Closes the rear of a small gearbox and carries its motor. Positions are from the face on which the gear housing ends, and from the centre.
- Housing: 25 mm outside, 23 mm bore.
- Motor: flat floor 3 mm behind the datum, with a 6.5 mm nose, 1.7 mm long and R0.2 at its root. The nose sets the first gear mesh. Two M2 x 4 screws, put in from the gear side at (8.5, 0) and (-8.5, 0), need 1.55 mm beyond the floor. Their heads are 4 mm across and 1.6 mm high.
- Two M2 screws from the front end 2.4 mm behind the datum at (0, 8.5) and (0, -8.5); they hold the gearbox together.
- Two 2 mm gear pins end 2.2 mm behind it at (5.37, 3.10) and (5.72, -3.29). Sleeves on them, 3.2 mm across, bear on the datum face.
- A 5.2 mm pinion passes the centre. Near the motor screws, gears stay 1.1 mm in front of the datum. All gears stay 2.9 mm from the axes of the front screws.

40,000 a year.

Bosses, recesses and a lip on a 3 mm plate suit a zinc die casting, with the locating holes finished in one jig.

The nose seat is reamed to 6.55 mm, and a 0.3 mm chamfer clears the nose's root radius. Pin holes of 2.05 mm are made in the same jig, so pins and motor keep their distance.

The front screws would hold in only 2.4 mm of thread in a bare plate. Bosses 1.6 mm high on the gear side raise that to 4 mm, twice the screw's diameter.

The motor screws' heads sit 1 mm deep in 4.3 mm recesses. That leaves 2 mm of plate under them and 2 mm of each screw for the motor, and the heads stand 0.6 mm proud, short of the gears.

A lip 0.8 mm high and 22.85 mm across enters the housing and helps to keep grease in. Two pockets, 1.5 mm deep, thin the half of the plate that has no pins.

The model, in OpenSCAD:

```openscad
// Motor plate. The face on which the gear housing ends is at z = 20, and z runs toward the motor.

$fn = 96;
eps = 0.01;

BOX_D = 25;
BOX_L = 23;
BOX_BORE = 23;
FACE_PCD = 17;  // between the two front screws
REAR_T = 3;
REAR_Z = BOX_L - REAR_T;
LIP_H = 0.8;
LIP_W = 1.1;
SPIGOT_PLAY = 0.15;
DRAFT = 1;
CORE_DRAFT = 3;
CASE_BOSS_H = 1.6;
M2_CLEAR = 2.4;
PIN_SLIP = 2.05;
POCKET_DEPTH = 1.5;
PIN_A_R = 6.2;
PIN_B_R = 6.6;
PIN_GAP = 6.4;
PIN_A_ANGLE = 30;
PIN_B_ANGLE = PIN_A_ANGLE - acos((pow(PIN_A_R, 2) + pow(PIN_B_R, 2) - pow(PIN_GAP, 2)) / (2 * PIN_A_R * PIN_B_R));
PIN_A = polar(PIN_A_R, PIN_A_ANGLE);
PIN_B = polar(PIN_B_R, PIN_B_ANGLE);
NOSE_SEAT = 6.55;
CAN_PCD = 17;
CAN_SEAT = 2;

function polar(r, angle) = [r * cos(angle), r * sin(angle)];

function lean(height, angle = DRAFT) = height * tan(angle);

CASE_HOLES = [for (a = [90, 270]) polar(FACE_PCD / 2, a)];
CAN_HOLES = [for (a = [0, 180]) polar(CAN_PCD / 2, a)];
LIP_R = (BOX_BORE - SPIGOT_PLAY) / 2;
TOP = REAR_Z - LIP_H;
RIM_FILLET = 0.4;


// The drafted disc and its lip, with the rim toward the motor rounded.
module plate_body() {
    r = BOX_D / 2;
    steps = 16;
    centre = [r - lean(REAR_T) - RIM_FILLET * (1 - sin(DRAFT)) / cos(DRAFT), BOX_L - RIM_FILLET];
    rotate_extrude()
        polygon(concat(
            [[0, BOX_L]],
            [for (i = [0 : steps]) centre + polar(RIM_FILLET, 90 - i * (90 - DRAFT) / steps)],
            [
                [r, REAR_Z],
                [LIP_R, REAR_Z],
                [LIP_R - 0.05, TOP],
                [LIP_R - LIP_W + 0.1, TOP],
                [LIP_R - LIP_W, REAR_Z],
                [0, REAR_Z]
            ]
        ));
}


module case_boss() {
    h = CASE_BOSS_H + eps;
    translate([0, 0, REAR_Z - CASE_BOSS_H])
        cylinder(h = h, r1 = 2.1, r2 = 2.1 + lean(h, CORE_DRAFT));
}


module can_seat() {
    h = BOX_L - CAN_SEAT - TOP + eps;
    translate([0, 0, TOP - eps])
        cylinder(h = h, r1 = 2.15 + lean(h, CORE_DRAFT), r2 = 2.15);
}


// A slot 5.6 long and 4 wide at its mouth, which narrows with depth.
module pocket() {
    taper = 2 * CORE_DRAFT;
    hull()
        for (y = [-0.8, 0.8])
            translate([0, y, REAR_Z - eps])
                cylinder(h = POCKET_DEPTH + eps, r1 = 2 + lean(eps, taper), r2 = 2 - lean(POCKET_DEPTH, taper));
}


// The motor plate as it leaves the die, which parts at the face that the housing sits on.
module motor_plate_casting() {
    difference() {
        union() {
            plate_body();
            for (p = CASE_HOLES) translate(p) case_boss();
        }
        for (p = CAN_HOLES) translate(p) can_seat();
        for (a = [135, 225]) rotate(a) translate([7.4, 0]) pocket();
    }
}


// A hole down through the plate from z = 0, with a 45 degree chamfer at its mouth.
module chamfered_hole(r, chamfer) {
    translate([0, 0, -REAR_T - eps])
        cylinder(h = REAR_T + 2 * eps, r = r);
    translate([0, 0, -chamfer])
        cylinder(h = chamfer + eps, r1 = r, r2 = r + chamfer + eps);
}


module screw_hole(r) {
    translate([0, 0, REAR_Z - CASE_BOSS_H - eps])
        cylinder(h = REAR_T + CASE_BOSS_H + 2 * eps, r = r);
}


difference() {
    motor_plate_casting();
    translate([0, 0, BOX_L])
        chamfered_hole(NOSE_SEAT / 2, 0.3);
    for (p = [PIN_A, PIN_B])
        translate([p[0], p[1], REAR_Z])
            rotate([180, 0, 0])
                chamfered_hole(PIN_SLIP / 2, 0.2);
    for (p = CASE_HOLES) translate(p) screw_hole(1);
    for (p = CAN_HOLES) translate(p) screw_hole(M2_CLEAR / 2);
}
```
